The on/off switch of a small quadcopter sits on a circuit board inside the shell. Its round plunger, 3.5 mm across, ends just under the skin, and we need the piece that the user's finger touches. It goes on the switch before the upper shell is lowered over it, and must not come out afterwards.

Measure z from the plunger's top at rest. The shell has a round hole about 5.3 mm across; its inner rim is a flat face at z 1.9, and the outer skin lies about z 4 at the hole's middle, sloping down about 1 mm across it. The plunger is bare for at least 3 mm below z 0. It travels 0.25 mm at 1.6 N. The shell must never hold the switch down, even with a few tenths of a millimetre of error in the stack. Indoor and garden use, dry, 200,000 a year.

The cap grips the plunger itself, so it needs no spring or guide of its own. Its socket is 3 mm deep with eight flats, 0.08 mm under the plunger's size; the flats give a little and the corners take what is displaced, so the grip tolerates moulding spread.

A 7 mm flange, too wide for the shell's hole, keeps the button captive. It sits 0.4 mm below the rim, so stack errors up to that amount can't press the switch. Above it a 5 mm stem passes through the hole with nearly 0.2 mm all round and ends at z 4.6, some 0.6 mm proud of the skin at its middle. That is more than the 0.25 mm travel. Its top edge is rounded by 0.6 mm.

The stem is hollow up to 1.2 mm below the top, to avoid a sink mark on the face that shows. It is moulded in ABS, parted at the flange.

The part in build123d (millimetres):

```python
"""Power button. A cap that is pressed on the switch's tall plunger before the shells close; z from the plunger's top. Its flange has play under the shell."""

import math
from build123d import *

WALL = 1.2  # round the socket and under the top face
THIN = 1.0  # the flange
DRAFT = 1.0
SHUT_DRAFT = 3.0  # edges of open windows, beside which the mould's halves shut on each other
LEAN, SHUT_LEAN = (math.tan(math.radians(angle)) for angle in (DRAFT, SHUT_DRAFT))
BUTTON_D = 5
BUTTON_STOP_Z = 42.2
BUTTON_TOP_Z = 44.9
BUTTON_PLAY = 0.4
BUTTON_GRIP = 3  # on the switch's plunger
CRUSH = 0.08
BOARD_Z = 26.5
BOARD_T = 0.8
PLUNGER_D = 3.5
PLUNGER_TOP = 13


def polar(radius, angle):
    return radius * math.cos(math.radians(angle)), radius * math.sin(math.radians(angle))


def turned(points, angle, to=(0, 0)):
    c, s = polar(1, angle)
    return [(to[0] + x * c - y * s, to[1] + x * s + y * c) for x, y in points]


def outline(points, blend=0, plane=Plane.XY):
    """A face through points on plane; each corner is blended over that length (one for all, or a list)."""
    corners = [plane.from_local_coords(p) for p in points]
    blends = blend if isinstance(blend, list) else [blend] * len(points)
    ends = []
    for before, here, after, size in zip(corners[-1:] + corners[:-1], corners, corners[1:] + corners[:1], blends):
        start, end = (here + (p - here) * min(size / (p - here).length, 0.46) for p in (before, after))
        ends.append((start, here, end, size))
    edges = []
    for (start, here, end, size), following in zip(ends, ends[1:] + ends[:1]):
        if size:
            edges.append(Edge.make_bezier(start, here, end))
        edges.append(Edge.make_line(end, following[0]))
    return Face(Wire(edges))


def slab(points, z0, z1, blend=0, plane=Plane.XY):
    """A straight prism from z0 to z1."""
    return Solid.extrude(outline(points, blend, plane.offset(z0)), plane.z_dir * (z1 - z0))


def rod(x, y, z0, z1, d, d1=None, plane=Plane.XY):
    """A cylinder from z0 to z1, or a cone that ends at diameter d1."""
    place = Plane(plane.from_local_coords((x, y, z0)), z_dir=plane.z_dir * (z1 - z0))
    return Solid.make_cone(d / 2, d1 / 2, abs(z1 - z0), place) if d1 else Solid.make_cylinder(d / 2, abs(z1 - z0), place)


def peg(x, y, z0, z1, d, tip=False, plane=Plane.XY):
    """A drafted round post or core pin that narrows from z0 to z1. d: at z0, or with tip at z1."""
    taper = 2 * abs(z1 - z0) * LEAN
    return rod(x, y, z0, z1, d + taper * tip, d + taper * (tip - 1), plane)


def press_seat(x, mouth, floor, d):
    """Eight flats grip a round part of that diameter, and what they give goes into the corners."""
    corner, lead = (d - CRUSH) / 2 / math.cos(math.pi / 8), math.copysign(0.2, floor - mouth)
    return [slab(turned([polar(corner, 45 * k) for k in range(8)], 22.5, (x, 0)), mouth, floor), rod(x, 0, mouth, mouth + lead, d + 0.4, d - 0.2)]


def cut(*shapes):
    add(list(shapes), mode=Mode.SUBTRACT)


stop, top = (z - BOARD_Z - BOARD_T - PLUNGER_TOP for z in (BUTTON_STOP_Z - BUTTON_PLAY, BUTTON_TOP_Z))
with BuildPart() as button:
    add([peg(0, 0, stop - THIN, -BUTTON_GRIP, PLUNGER_D + 2 * WALL, tip=True), rod(0, 0, stop - THIN, stop, BUTTON_D + 2), peg(0, 0, stop, top, BUTTON_D)])
    fillet(button.edges().group_by(Axis.Z)[-1], 0.6)
    cut(*press_seat(0, -BUTTON_GRIP, 0, PLUNGER_D), peg(0, 0, 0, top - WALL, PLUNGER_D - 0.8))

result = button.part
```
